Loose M3 screws, up to 8 mm long and 11 mm from corner to corner, slide down a trough. This rotating part must lift them and drop them onto a pair of rails. 300 a year.

Distances are along the motor's shaft from the wall it is mounted on, in mm. The shaft is 6 in diameter with a flat 2.5 from its axis, and ends at 11. It turns counterclockwise, seen from the trough, at 20 rpm with 0.6 N m, and 1.2 at stall. The rails begin at 24 and run on outward; there they and their catching wings stay within 27.5 of the shaft's axis. A partition from 40 to 43 reaches down to 12 above the shaft's axis and has a 110 mm round opening, open at the foot, which this part must fill so that no screw gets past. The trough begins at 43. Its lower half is round the same axis there, with an inside radius of 50 and a wall of 3, and no screw may get out between it and this part either.

Side walls stand 57 from the axis. Leave room for a whole screw wherever one could be pinched between this part and the rails. It must be removable from the shaft.

Screws have to be carried round the rails and let go above them, so the part is a drum, open to the trough, with the rails reaching into it. Eight vanes inside the rim do the lifting. They lean 45°, which keeps the screws on them until they are over the rails.

The pinch rule sets the inside. The vanes end 40 mm from the axis, 12.5 mm outside the wings, and the floor lies 12 mm behind the rails' ends. An 11 mm screw passes both.

The rim is 108 mm across, 1 mm clear of the partition, and ends inside its opening. Below the partition it runs 1 mm from the trough's edge, too close for a screw to get out.

Eight vanes 1.2 mm thick in a drum 30 mm deep would be slow to mill, so I mould it in ABS. The mould parts at the open rim, with 1° of draft outside and 0.5° on the vanes, and 1 mm radii at the roots. The hub has a D-shaped bore for the shaft. The hole for its set screw lies across the pull, so it is drilled afterwards and gets a threaded insert.

CAD program (build123d, mm):

```python
"""Scoop wheel. A drum, open to the trough, whose vanes lift screws and drop them on the rails.

z runs along the shaft toward the trough, and z = 0 is the hub's end, 1 mm from the motor's wall.
"""

import math
from build123d import *

RIGHT = (1, 0, 0)
BACK = (0, 1, 0)
CUT = Mode.SUBTRACT
HEAD_Y = 108
WHEEL_X, WHEEL_Z, WHEEL_D, WHEEL_L, WHEEL_HUB, WHEEL_WALL = -283, 292, 108, 41, (14.5, 8), 3
WHEEL_BORE, WHEEL_FLAT = 6, 2.55
VANES, VANE_R, VANE_L, VANE_T, VANE_LEAN = 8, 47, 20, 1.2, 45  # they keep their screws until these are over the rails
DRAFT = 1
RIB_DRAFT = 0.5
ROOT_R = 1
PITCH = {2.5: 0.45, 3: 0.5, 4: 0.7, 5: 0.8, 6: 1, 8: 1.25}
INSERT = (4, 4)  # heat-set M3: hole and length


def facing(point, way, across=None):
    """A place at point whose z runs along way."""
    return Plane(origin=point, x_dir=across or (BACK if abs(tuple(way)[0]) > 0.9 else RIGHT), z_dir=way).location


WHEEL_AT = facing((WHEEL_X, HEAD_Y, WHEEL_Z), RIGHT)


class Screws:
    """Like screws at spots on faces whose z points to the heads. grip: from the face to the thread or nut; sink: depth of the counterbore."""
    placed = {}

    def __init__(self, kind, d, length, faces, spots, grip, sink=0, clinch=False, insert=False):
        self.kind, self.d, self.length, self.grip, self.sink = kind, d, length, grip, sink
        self.faces = [face * Pos(x, y) for face in (faces if isinstance(faces, list) else [faces]) for x, y in spots]
        self.names = self.enter(f"{kind} screw M{d}x{length}", [face * Pos(0, 0, -sink) for face in self.faces])
        self.nuts = self.enter(f"Clinch nut M{d}", [face * Pos(0, 0, -grip) * Rot(180, 0, 0) for face in self.faces]) if clinch else []
        self.inserts = self.enter(f"Insert M{d}", [face * Pos(0, 0, -grip) for face in self.faces]) if insert else []

    def enter(self, piece, places):
        there = self.placed.setdefault(piece, [])
        there += places
        return [f"{piece}-{k + 1}" for k in range(len(there) - len(places), len(there))]


def lifted(places, z):
    return [place * Pos(0, 0, z) for place in places]


ONE = [(0, 0)]
WHEEL_SCREW = Screws("Set", 3, 4, WHEEL_AT * facing((WHEEL_HUB[0] / 2, 0, WHEEL_HUB[1] / 2), RIGHT), ONE, 0, 0.75, insert=True)


def span(size):
    return size if isinstance(size, tuple) else (-size / 2, size / 2)


def boss(d, z, spots=ONE, mode=Mode.ADD, on=Pos()):
    z0, z1 = sorted(span(z))
    with Locations(*[place * Pos(x, y, (z0 + z1) / 2) for place in (on if isinstance(on, list) else [on]) for x, y in spots]):
        Cylinder(d / 2, z1 - z0, mode=mode)


def bore(d, z, spots=ONE, on=Pos()):
    boss(d, z, spots, CUT, on)


def seen_from(at, places):
    return [at.inverse() * place for place in places]


def thread_depth(screws):
    return math.ceil(2 * (screws.length + screws.sink - screws.grip + 1.5 * PITCH[screws.d])) / 2


def insert_holes(at, *fastenings):
    for screws in fastenings:
        bore(INSERT[0], (-thread_depth(screws), 1), on=seen_from(at, lifted(screws.faces, -screws.grip)))


inserts = (WHEEL_SCREW,)

(hub, hub_l), inside, floor = WHEEL_HUB, WHEEL_D - 2 * WHEEL_WALL, WHEEL_HUB[1] + WHEEL_WALL
with BuildPart() as wheel:
    with BuildSketch(Plane.XY.offset(WHEEL_L)):
        Circle(WHEEL_D / 2)
    extrude(amount=hub_l - WHEEL_L, taper=DRAFT)
    fillet(wheel.edges().sort_by(Axis.Z)[0], WHEEL_WALL)
    with BuildSketch(Plane.XY.offset(hub_l)):
        Circle(hub / 2)
    extrude(amount=-hub_l, taper=RIB_DRAFT)
    fillet(wheel.edges().filter_by_position(Axis.Z, hub_l - 0.01, hub_l + 0.01).sort_by(SortBy.LENGTH)[0], ROOT_R)
    with BuildSketch(Plane.XY.offset(WHEEL_L)) as room:
        Circle(inside / 2)
        with PolarLocations(VANE_R, VANES, start_angle=20):
            SlotOverall(VANE_L, VANE_T, rotation=-VANE_LEAN, mode=CUT)
        fillet([corner for corner in room.vertices() if math.hypot(corner.X, corner.Y) > inside / 2 - 1 and abs(corner.Y) > 1], VANE_T)
    extrude(amount=floor - WHEEL_L, taper=RIB_DRAFT, mode=CUT)
    fillet(wheel.edges().filter_by_position(Axis.Z, floor - 0.01, floor + 0.01), ROOT_R)
    with BuildSketch() as seat:
        Circle(WHEEL_BORE / 2)
        split(bisect_by=Plane.YZ.offset(WHEEL_FLAT), keep=Keep.BOTTOM)
        fillet(seat.vertices().group_by(Axis.X)[-1], ROOT_R)
    extrude(amount=floor, taper=-RIB_DRAFT, mode=CUT)
    insert_holes(WHEEL_AT, *inserts)

result = wheel.part
```
